Two sloping guard plates on a small quadcopter need a seat at the nose, and the battery needs a front stop; one piece does both. Take as datum the point on the flat 2 mm deck midway between its two 1.8 mm holes at y ±8.5, with x aft. The guards' undersides fall outward at 30 degrees, are 11.3 mm high at y ±8.5, and have holes for 1.6 mm screws straight above those in the deck. The deck also has 1.5 mm holes at y ±5.5. The battery's front face, 17.6 mm wide, must stop at x 3.4. A camera mount of 2.8 mm radius moves on a soft damper at x -2.1, y 0. A hard landing presses one guard down with about 75 N. The yearly need is 800.

With sloping tops, upright holes and pegs underneath, this shape would need a mould that 800 a year hardly repays, so I print it in PA12 powder.

Two blocks stand under the guards, with tops cut to the 30 degree planes. Each gives about 24 mm² of seat, so 75 N presses with some 3 MPa, which nylon carries easily. A web 2.1 mm thick joins them and its rear face stops the battery. The web's front face stays 0.6 mm clear of the camera mount.

One 1.3 mm hole runs right through each block. A thread-forming 1.6 mm screw enters it from the guard and another from under the deck, so no nuts are needed. Two pegs of 1.3 mm, 1.5 mm long, drop into the deck's small holes and place the piece before the screws go in. Between the guards the top is flat, 12.4 mm above the deck.

The part in OpenSCAD (millimetres):

```openscad
// Front support.

$fn = 96;

PLATE_T = 2;
PLATE_Z = 21;
DECK_Z = PLATE_Z + PLATE_T;
FRONT_SCREW = [-28.3, 8.5];
PEG_D = 1.3;
PEG_L = 1.5;
FRONT_PEG_Y = 5.5;
GUARD_T = 2;
SLOPE = 30;
RIDGE_Z = 41.5;
FRONT_SUPPORT = [[-24.9, 0], [-24.9, 4.5], [-25.8, 5.4], [-25.8, 11.2], [-31.3, 11.2], [-31.3, 5.6], [-29, 4.6], [-27, 2.5], [-27, 0]];
FRONT_SUPPORT_TOP = 35.4;
M16_PILOT = 1.3;
eps = 0.01;

// A closed outline from its half on +y, which starts and ends on the centre line.
function both_halves(half) = concat(
    [for (i = [1 : len(half) - 2]) half[i]],
    [for (i = [len(half) - 2 : -1 : 1]) [half[i][0], -half[i][1]]]
);

// The space above the underside of the guard on that side of y,
// in the coordinates of a fitting that stands on the deck.
module roof(side) {
    translate([0, 0, RIDGE_Z - DECK_Z])
        rotate([-side * SLOPE, 0, 0])
            translate([-50, -50, -GUARD_T])
                cube([100, 100, 50]);
}

// Hangs from z = 0, with a lead-in.
module peg(d) {
    rotate_extrude()
        polygon([[0, eps], [d / 2, eps], [d / 2, 0.3 - PEG_L], [d / 2 - 0.2, -PEG_L], [0, -PEG_L]]);
}

module support() {
    difference() {
        linear_extrude(FRONT_SUPPORT_TOP - DECK_Z)
            translate([-FRONT_SCREW[0], 0])
                polygon(both_halves(FRONT_SUPPORT));
        for (side = [-1, 1]) {
            roof(side);
            translate([0, side * FRONT_SCREW[1], -eps])
                cylinder(d = M16_PILOT, h = FRONT_SUPPORT_TOP - DECK_Z + 2 * eps);
        }
    }
    for (side = [-1, 1])
        translate([0, side * FRONT_PEG_Y, 0])
            peg(PEG_D);
}

support();
```
